- Drives one edge of a roller shutter on a delivery robot's cargo hold.
- The shutter offers a straight row of 5 mm round pins, 25 mm apart. They are bare over 10 mm of width, between the slats' ends and a fixed track.
- The shaft is a 10 mm hexagon, and its axis lies 31.8 mm below the row of pins. It has a 3 mm cross hole through two opposite flats, 1 mm inboard of the slats' ends.
- A cover sheet lies 9 mm above the row.
- Load: 85 N along the row if the other edge drags, which is 2.7 Nm on the shaft.
- Damp and some grit; no grease, since food is near.
- 2,000 a year.

Pins at 25 mm and an axis 31.8 mm below them fix eight teeth: 8 × 25/(2π) = 31.8 mm pitch radius. Acetal runs dry on the pins, and a moulded wheel repeats its tooth shape 2,000 times a year.

The pins pass in a straight line, like a rack, so the flanks are involutes of the pitch circle, set back by the pin's radius and 0.25 mm of play. The teeth rise 8 mm above the row, which leaves 1 mm under the cover sheet. They are 3.5 mm thick and fit the 10 mm gap with room on both sides. At the pitch circle a tooth is some 19 mm wide, so 85 N shears it with only about 1.3 MPa.

A hub, 16 mm across and 8 long, spreads the torque on the hexagon. Its bore is moulded undersize with draft, then broached to a tight fit. A 3 mm hole through the hub takes the pin that keeps the wheel in place along the shaft.

CAD program (build123d, mm):

```python
"""Sprocket. z runs along the shaft toward the track; z = 0 is the teeth's inner face, 3 mm beyond the slats' ends."""

import math
from build123d import *

ADD = Mode.ADD
CUT = Mode.SUBTRACT
SIDES = (-1, 1)
SLAT_PITCH = 25
BEAD_R = 2.5
SPROCKET_TEETH = 8
SPROCKET_PIN = -4
SHAFT_HEX = 10
SPROCKET_R = SPROCKET_TEETH * SLAT_PITCH / 2 / math.pi


def sin(degrees):
    return math.sin(math.radians(degrees))


def cos(degrees):
    return math.cos(math.radians(degrees))


def polar(r, angle, about=(0, 0)):
    return about[0] + r * cos(angle), about[1] + r * sin(angle)


def discs(d, points=((0, 0),)):
    with BuildSketch() as s:
        with Locations(*points):
            Circle(d / 2)
    return s.sketch


def hexagon(flats, turn=0):
    with BuildSketch() as s:
        RegularPolygon(flats / 2, 6, major_radius=False, rotation=turn)
    return s.sketch


def pad(axis, sketch, start, end, mode=ADD, taper=0):
    plane = {"x": Plane.YZ.offset(start), "y": Plane.XZ.offset(-start), "z": Plane.XY.offset(start)}[axis]
    way = Vector(*[math.copysign(axis == a, end - start) for a in "xyz"])
    extrude(plane * sketch, abs(end - start), dir=way, taper=taper, mode=mode)


def bore(axis, d, points, start, end):
    pad(axis, discs(d, points), start, end, CUT)


def sprocket_socket():
    return hexagon(SHAFT_HEX - 0.06)


def sprocket_blank():
    """Its flanks are involutes of the pitch circle, set back by the radius of the shutter's pins (BEAD_R) and 0.25 of play."""
    flank = [polar(SPROCKET_R * math.radians(a) - BEAD_R - 0.25, a - 90, polar(SPROCKET_R, a)) for a in (10, 20, 30, 40, 50)]
    with BuildSketch() as gap:
        with BuildLine():
            for s in SIDES:
                Spline([(x, s * y) for x, y in flank])
            Polyline(flank[-1], (SPROCKET_R + 15, 0), (flank[-1][0], -flank[-1][1]))
            ThreePointArc(flank[0], (SPROCKET_R - BEAD_R - 0.4, 0), (flank[0][0], -flank[0][1]))
        make_face()
    with BuildSketch() as teeth:
        Circle(SPROCKET_R + 8)
        with PolarLocations(0, SPROCKET_TEETH):
            add(gap.sketch, mode=CUT)
    with BuildPart() as p:
        pad("z", teeth.sketch, 0, 3.5)
        pad("z", discs(16), 0, -8, taper=1)
        pad("z", discs(SHAFT_HEX - 0.7), 3.5, -8, CUT, -1)
    return p.part


with BuildPart() as p:
    add(sprocket_blank())
    pad("z", sprocket_socket(), -8, 4, CUT)
    bore("y", 3, [(0, SPROCKET_PIN)], -9, 9)

result = p.part
```
